Design the sheet for a servo motor's stator stack, which is 87 long. We build 1,000 motors a year. Dimensions are from the shaft axis, with one tooth at 0°.

- Rotor: ten magnet poles, 47.1 across its band, turning at up to 6,000 rpm. The field alternates at 250 Hz at rated speed.
- Housing: bore 100.00; the stack is bonded into it and gives its heat to it.
- Winding: twelve coils, one a tooth. Each is 30 turns of wire 1.26 across, at most 11 turns deep at a pitch of 1.28, over insulation 0.25 thick. The winding needle is 2.4 across.
- End insulators: two 1.5 mm pins each, at 43 along the tooth's centre line and 7.5 to either side.
- Four M4 screws pass the stack on a 92 circle, at 30° and every 90° on.

Resin must be able to flow from end to end.

At 250 Hz, and double that at top speed, eddy losses call for thin sheet. I take M270-35A: 248 × 0.35 = 86.8. At 248,000 sheets a year a progressive die pays. The strip comes coated with a varnish that insulates the sheets and, once baked, bonds them.

The bore of 48 leaves 0.45 to the rotor. The outside is 99.95, which leaves a thin film for the bond. Teeth are 6 wide with parallel sides, so the coil lies flat against them. Slots are 15 deep, and eleven turns with insulation at both ends need 14.6. The mouth is 3.6, so the needle passes.

The screws lie in notches 4.5 wide, open to the outside behind the teeth. With no iron outside them, the screws link no flux and carry no current. All twelve teeth get the same notch, and the eight free ones lead the resin. Pin holes are 1.6.

The model, in CadQuery:

```python
"""Stator lamination. The tie screws lie in four of the twelve notches behind the teeth, with no iron outside them, so they link no flux. The other eight lead the resin."""

import math
import cadquery as cq

TIE_CIRCLE = 92
TIE_HOLE = 4.5
TEETH = 12
SHEET = 0.35
STATOR_D, STATOR_BORE, BOND = 100, 48, 0.05
TOOTH_W, TIP_BACK, TOOTH_ROOT, SLOT_R = 6, 26.2, 41.2, 0.6
SLOT_MOUTH = 3.6  # behind it the coils leave a lane of 3 down each slot, for a needle of 2.4
FOOT_X = 43
FOOT_Y = 7.5
FOOT_D = 1.5
HALF_PITCH = math.radians(180 / TEETH)
TOOTH_ANGLES = [360 / TEETH * k for k in range(TEETH)]
SLOT_ANGLES = [a + 180 / TEETH for a in TOOTH_ANGLES]


def rounded(corners, height):
    """The prism on an outline; a corner's third number is its radius."""
    body = cq.Workplane("XY").polyline([c[:2] for c in corners]).close().extrude(height)
    for x, y, radius in (c for c in corners if len(c) == 3):
        body = body.edges("|Z").edges(cq.selectors.NearestToPointSelector((x, y, height / 2))).fillet(radius)
    return body


def beside_tooth(along, across):
    """A point given from a tooth's centre line, as seen from the next slot's."""
    return along * math.cos(HALF_PITCH) + across * math.sin(HALF_PITCH), along * math.sin(HALF_PITCH) - across * math.cos(HALF_PITCH)


def half_slot(inset, mouth):
    """Lip, tip corner and root corner of a slot about x, moved in by inset; the lip ends at mouth from the middle."""
    tip, flank = TIP_BACK + inset, TOOTH_W / 2 + inset
    lip = (tip * math.sin(HALF_PITCH) - mouth) / math.cos(HALF_PITCH)
    return [beside_tooth(tip, lip), (*beside_tooth(tip, flank), SLOT_R - inset), (*beside_tooth(TOOTH_ROOT - inset, flank), SLOT_R - inset)]


def whole_slot(half, inset):
    """Both halves; the slot's floor lies square to each tooth, and comes to a ridge between them."""
    return half + [((TOOTH_ROOT - inset) / math.cos(HALF_PITCH), 0, SLOT_R - inset)] + [(c[0], -c[1], *c[2:]) for c in half[::-1]]


SLOT = whole_slot([(STATOR_BORE / 2 - 2, SLOT_MOUTH / 2)] + half_slot(0, SLOT_MOUTH / 2), 0)
FEET = [(FOOT_X, FOOT_Y), (FOOT_X, -FOOT_Y)]
FOOT_HOLE = FOOT_D + 0.1

sheet = (
    cq.Workplane("XY")
    .circle((STATOR_D - BOND) / 2)
    .circle(STATOR_BORE / 2)
    .extrude(SHEET)
)

slot = rounded(SLOT, SHEET)
for angle in SLOT_ANGLES:
    sheet = sheet.cut(slot.rotate((0, 0, 0), (0, 0, 1), angle))

tie_notches = (
    cq.Workplane("XY")
    .polarArray((TIE_CIRCLE + TIE_HOLE) / 2, 0, 360, TEETH)
    .slot2D(2 * TIE_HOLE, TIE_HOLE)
    .extrude(SHEET)
)
sheet = sheet.cut(tie_notches)

for x, y in FEET:
    foot_holes = (
        cq.Workplane("XY")
        .polarArray(math.hypot(x, y), math.degrees(math.atan2(y, x)), 360, TEETH)
        .circle(FOOT_HOLE / 2)
        .extrude(SHEET)
    )
    sheet = sheet.cut(foot_holes)

result = sheet
```
